Design the rotating housing of a drone's outrunner motor: it joins magnets, shaft and propeller. Heights are from the top of the fixed motor base.

- Magnet ring, with its own steel yoke behind the magnets: 102.9 mm outside, from 2.5 to 22.5 mm, glued in. The air gap is 0.5 mm.
- Windings reach 24.5 mm high and 44.5 mm from the axis.
- Shaft: 14 mm press seat up to 33 mm, with an 18 mm head above that.
- Propeller hub: seats at 33 mm and has a recess 45 mm wide and 3.3 mm deep. Its M4 screws stand at the corners of a 22 mm square.
- A fixed plug stands 64 mm from the axis.
- Peak torque 12 N m, lift 274 N, 3,540 rpm.
- Cooling air enters from below and must get out.
- Outdoors; 2,000 a year.

With only 0.5 mm of air gap, the magnets' seat has to run true to the shaft. So the bell is turned from 6061-T6, with the 103 mm seat and the 14 mm bore cut in one chucking.

The outside is 106 mm, which leaves a 1.5 mm wall round the magnets and 11 mm to the plug. A step above the seat stops the magnet ring at its height. The rim runs 1 mm above the base, and the roof 1.5 mm above the windings.

The lid is 3 mm thick. In the middle it grows to a 44 mm pad, 7 mm thick, which gives the M4 screws 7 mm of thread and fits inside the hub's recess. The shaft's head bears on this pad and takes the lift: 274 N on 100 mm² is under 3 MPa.

Sixteen slots, 3 mm high, open the wall just under the lid and let the cooling air out.

The part in FreeCAD (millimetres):

```python
"""Motor bell. The top of the motor base is at z = 33."""

import FreeCAD as App
import Part
from FreeCAD import Vector

BASE_D = 106
BASE_TOP = 33
STATOR_Z = 35.5
STATOR_H = 20
YOKE_D = 103
BELL_D, BELL_FOOT, BELL_ROOF, BELL_TOP, PAD_D, PAD_TOP = BASE_D, BASE_TOP + 1, 59, 62, 44, 66
VENTS, VENT_H, VENT_CUTTER, VENT_REACH = 16, 3, 20, 48
SHAFT_SEAT = 14
HUB_SCREWS = [(x, y) for x in (-11, 11) for y in (-11, 11)]  # four M4 on a circle of 31
DOWN = Vector(0, 0, -1)


def turned(profile):
    """Revolves a profile of (radius, z) about the z axis."""
    points = [Vector(r, 0, z) for r, z in profile]
    face = Part.Face(Part.makePolygon(points + points[:1]))
    return face.revolve(Vector(0, 0, 0), Vector(0, 0, 1), 360)


BELL_OUTSIDE = [(BELL_D / 2, BELL_FOOT), (BELL_D / 2, BELL_TOP - 1), (BELL_D / 2 - 1, BELL_TOP), (PAD_D / 2, BELL_TOP), (PAD_D / 2, PAD_TOP - 0.5), (PAD_D / 2 - 0.5, PAD_TOP)]
BELL_INSIDE = [(YOKE_D / 2 + 0.4, BELL_FOOT), (YOKE_D / 2, BELL_FOOT + 1), (YOKE_D / 2, STATOR_Z + STATOR_H), (YOKE_D / 2 - 1.5, STATOR_Z + STATOR_H), (YOKE_D / 2 - 1.5, BELL_ROOF),
               (SHAFT_SEAT / 2, BELL_ROOF), (SHAFT_SEAT / 2, PAD_TOP)]
BELL_HOLES = [Part.makeCylinder(4 / 2, PAD_TOP - BELL_ROOF + 1, Vector(x, y, PAD_TOP), DOWN) for x, y in HUB_SCREWS]
VENT_Z = BELL_ROOF - VENT_H - 1

part = turned([*BELL_OUTSIDE, *reversed(BELL_INSIDE)])
vent = Part.makeCylinder(VENT_CUTTER / 2, VENT_H, Vector(VENT_REACH + VENT_CUTTER / 2, 0, VENT_Z))
vents = [vent.rotated(Vector(0, 0, 0), Vector(0, 0, 1), i * 360 / VENTS) for i in range(VENTS)]
part = part.cut(vents + BELL_HOLES).removeSplitter()

result = part
Part.show(result)
```
